This housing holds a UV light table's lamps and electrics and carries its lid, under 192 N from cabinet and hand; 500 a year. In mm from its underside's middle (x right, y back, z up), the lid lies at z 80, with 1 mm inside bends, its skirt 349.8 x 276 inside; M4 screws enter both sides at y ±110, z 68, tube holders need 6 x 12 slots at x ±149.6, y ±25 and ±75, and M3 fixings hold a reflector at x ±110, a board at y -119, x -21 and 49, and a ballast on the right at y ±73, z 59. The front takes at z 29 a 22.2 x 19.2 rocker (x 148) and a 10 mm selector bush (x 100) with a 3 mm locating tab 10 mm above it; the rear a 27.5 x 31.5 inlet (x 152, z 38.25) and a 60 mm fan (x 85, z 34) drawing 3.5 L/s. M4 earth studs stand on the right wall at y 112, z 16, and on the floor at x -100, y 122. Rubber foot bars at y ±120 hold the housing 8 mm off the bench.

Everything in the table hangs on this one piece, so it is a pan of 1.5 mm steel, laser cut with all its openings and folded with four bends, then powder coated. The earth studs and their seats are masked, because the coat insulates and the housing must be earthed. At 349 x 274 mm it leaves the lid's skirt 0.4 mm of play a side across and 1 mm in depth.

The front and rear walls are 80 mm high and carry the lid: 192 N on 2 x 345 x 1.5 mm is 0.2 MPa. The side walls are 1 mm lower, because the lid's inside bends would otherwise ride on them.

Air enters through 24 floor slots of 16 x 4 mm, about 1,450 mm² in all, so 3.5 L/s passes at 2.4 m/s. It leaves through seven slots in front of the fan. At 4 mm wide, none admits a finger.

The M4 side screws get clinch nuts in 5.4 mm holes, since 1.5 mm of sheet holds only two turns of thread. Reliefs at the floor's corners keep the bends from tearing into each other.

The part in FreeCAD (millimetres):

```python
"""Chassis, built up from its underside; the places for its holes have their heights from the bench, FOOT_H lower."""

import FreeCAD as App
import Part
from FreeCAD import Vector

T = 1.5
THIN = 1
CORNER_GAP = 0.4
M3_CLINCH = 4.2
M4_CLINCH = 5.4
W = 356
D = 283
SHELL_Z = 65
RAIL_H = 28
SILL_Z = SHELL_Z + RAIL_H
SILL_SIZE = (W - 2 * T, D - 2 * T)
SEAL_T = 6
DECK_SQUEEZE = 2
BASE_TOP = SILL_Z - SEAL_T + DECK_SQUEEZE
SHELL_PLAY = (0.6, 1)
SKIRT_PLAY = (0.4, 1)
DECK = [s - 2 * play for s, play in zip(SILL_SIZE, SHELL_PLAY)]
BASE_W, BASE_D = (s - 2 * (THIN + play) for s, play in zip(DECK, SKIRT_PLAY))
FOOT_H = 8
FLOOR, PANEL_Z = FOOT_H + T, 37
TUBE_L = 288
TUBE_Y = (-75, -25, 25, 75)
BALLAST_EAR = 73
BOARD_HOLES = (-35, 35)
STANDOFF_H = 8
FAN_HOLES = 50
VENT_W, VENT_PITCH, GRILLE_L, GRILLE_COUNT, INTAKE_L, INTAKE_COUNT, INTAKE_X = 4, 6, 48, 7, 16, 4, 158
ROCKER_CUT = (22.2, 19.2)
INLET_CUT = (27.5, 20)
HOLDER_CUT = (6, 12)
DRAWER_H = 11.5
X, Y, Z = Vector(1, 0, 0), Vector(0, 1, 0), Vector(0, 0, 1)
SIDES = (-1, 1)


def pos(x, y, z=0):
    return App.Placement(Vector(x, y, z), App.Rotation())


def at(point, out):
    """A place on a wall: z points out of it and x lies level."""
    return App.Placement(Vector(*point), App.Rotation(Z.cross(out), Z, out, "ZXY"))


CHASSIS = pos(0, 0, FOOT_H)
CASE_SCREWS = [at((s * W / 2, y, 76), X * s) for s in SIDES for y in (-110, 110)]
BASE_ROCKER, SELECTOR = at((148, -BASE_D / 2, PANEL_Z), -Y), at((100, -BASE_D / 2, PANEL_Z), -Y)
SELECTOR_TAB = 10
BASE_INLET, BASE_EARTH = at((152, BASE_D / 2, 52), Y), at((BASE_W / 2, 112, 24), -X)
FLOOR_EARTH = pos(-100, 122, FOOT_H)
FAN = at((85, BASE_D / 2 - T, 42), -Y)
FAN_STUDS = [FAN * pos(s * FAN_HOLES / 2, s * FAN_HOLES / 2, -T) for s in SIDES]
BALLAST = at((BASE_W / 2 - T, 0, 67), -X)
BALLAST_STUDS = [BALLAST * pos(s * BALLAST_EAR, 0, -T) for s in SIDES]
TROUGH_STUDS = [pos(s * 110, 0, FOOT_H) for s in SIDES]
HOLDERS = [pos(s * (TUBE_L / 2 + 5.6), y, FLOOR) for s in SIDES for y in TUBE_Y]
BOARD = pos(14, -119, FOOT_H + STANDOFF_H)
STANDOFFS = [BOARD * pos(x, 0, -STANDOFF_H) for x in BOARD_HOLES]


def block(x, y, z):
    """A box between two x, two y and two z; a single number is a size about the middle."""
    spans = [s if isinstance(s, tuple) else (-s / 2, s / 2) for s in (x, y, z)]
    return Part.makeBox(*[abs(b - a) for a, b in spans], Vector(*[min(s) for s in spans]))


def pierce(places, size, depth=7):
    """Cutters for a hole (size is a diameter) or a window through the sheet at each place."""
    if isinstance(size, tuple):
        cutter = block(*size, 2 * depth)
    else:
        cutter = Part.makeCylinder(size / 2, 2 * depth, Vector(0, 0, -depth))
    return [cutter.transformed((CHASSIS.inverse() * p).toMatrix()) for p in places]


def rounded(span, width, bottom, top, radius):
    """A block with its two lower edges along y rounded."""
    b = block(span, width, (bottom, top))
    edges = [e for e in b.Edges if abs(e.CenterOfMass.z - bottom) < 0.01 and abs(e.CenterOfMass.y) < 0.01]
    return b.makeFillet(radius, edges)


def channel(span, height, width, t=T):
    """A strip of sheet along x with both ends bent up."""
    return rounded(span, width, 0, height, 2 * t).cut(rounded(span - 2 * t, width, t, height, t))


def pan(length, width, height, t=T):
    """Four walls folded up from a floor; closed corners overlap, with a relief at their foot."""
    parts = [channel(width, height, length - 4 * t, t).rotated(Vector(0, 0, 0), Z, 90)]
    for s in SIDES:
        parts.append(block((s * (length / 2 - t), s * length / 2), width, (2 * t, height)))
        parts.append(block(length - 2 * t - 2 * CORNER_GAP, (s * (width / 2 - t), s * width / 2), (2 * t, height)))
    return channel(length, height, width - 4 * t, t).multiFuse(parts).removeSplitter()


def slot(length, width, height):
    """A round-ended bar along x, standing on z = 0."""
    a, r = (length - width) / 2, width / 2
    outline = [
        Part.LineSegment(Vector(-a, -r, 0), Vector(a, -r, 0)),
        Part.Arc(Vector(a, -r, 0), Vector(a + r, 0, 0), Vector(a, r, 0)),
        Part.LineSegment(Vector(a, r, 0), Vector(-a, r, 0)),
        Part.Arc(Vector(-a, r, 0), Vector(-a - r, 0, 0), Vector(-a, -r, 0)),
    ]
    return Part.Face(Part.Wire([c.toShape() for c in outline])).extrude(Vector(0, 0, height))


def row(count):
    """Offsets of evenly spaced vents about their middle."""
    return [(i - (count - 1) / 2) * VENT_PITCH for i in range(count)]


height = BASE_TOP - THIN - FOOT_H
p = pan(BASE_W, BASE_D, height)

cuts = []
for s in SIDES:  # the lid seats on the front and rear walls; the sides clear its bends
    cuts.append(block(2 * T + CORNER_GAP, D, (height - THIN, height)).translated(Vector(s * BASE_W / 2, 0, 0)))
cuts += pierce(CASE_SCREWS, M4_CLINCH)
cuts += pierce([BASE_ROCKER], ROCKER_CUT)
cuts += pierce([SELECTOR], 10.2)
cuts += pierce([SELECTOR * pos(0, SELECTOR_TAB)], 3.2)
cuts += pierce([BASE_INLET * pos(0, -DRAWER_H / 2)], (INLET_CUT[0], INLET_CUT[1] + DRAWER_H))
cuts += pierce(HOLDERS, HOLDER_CUT)
cuts += pierce(BALLAST_STUDS + TROUGH_STUDS + FAN_STUDS, 3)
cuts += pierce([BASE_EARTH, FLOOR_EARTH], 4)
cuts += pierce(STANDOFFS, M3_CLINCH)

# air comes in between the tube holders
intake = slot(INTAKE_L, VENT_W, T)
for s in SIDES:
    for a, b in zip(TUBE_Y, TUBE_Y[1:]):
        for y in row(INTAKE_COUNT):
            cuts.append(intake.translated(Vector(s * INTAKE_X, (a + b) / 2 + y, 0)))

# and leaves through the fan's grille
grille = slot(GRILLE_L, VENT_W, T)
for x in row(GRILLE_COUNT):
    place = CHASSIS.inverse() * FAN * App.Placement(Vector(x, 0, -T), App.Rotation(Z, 90))
    cuts.append(grille.transformed(place.toMatrix()))

result = p.cut(cuts).removeSplitter()
Part.show(result)
```
